- Warning flag on the safety pin of a drone's smoke circuit. While it hangs there, the smoke is safe; the crew must see that at a glance.
- It hangs on a 20 mm split ring through a brass eyelet. The eyelet needs an 8 mm hole, has a rim 10 mm across and grips cloth about 1 mm thick.
- Datum: the pin's axis. The eyelet's centre is 21 mm from it.
- The engine runs while the flag is on. The propeller turns about 220 mm ahead of the pin, and its wash blows backward over the flag.
- The crew may pull the pin by the flag, in gloves.
- Outdoors, oil and rain.
- Make 200 a year.

The flag has to be seen, grasped and kept out of the propeller. I cut it from red fabric, 1 mm thick to suit the eyelet, with a laser. Outline and hole come in one pass.

It is 26 mm wide and 128 mm long, enough for a gloved hand. From the eyelet's centre it reaches 120 mm. Even thrown straight forward it ends 21 + 120 = 141 mm from the pin, nearly 80 mm short of the propeller.

The 8 mm hole sits 8 mm from the end. That leaves 4 mm of cloth beyond the hole, of which the eyelet's rim covers 1 mm. The corners are rounded by 3 mm.

CAD program (CadQuery, mm):

```python
"""Ribbon. About its eye."""

import cadquery as cq

RIBBON = (26, 128, 1)
EYELET_R = 4

wide, long, thick = RIBBON
eye = cq.Workplane("XY").circle(EYELET_R).extrude(thick)
ribbon = (
    cq.Workplane("XY")
    .center(0, 8 - long / 2)
    .rect(wide, long)
    .extrude(thick)
    .edges("|Z")
    .fillet(3)
    .cut(eye)
)

result = ribbon
```
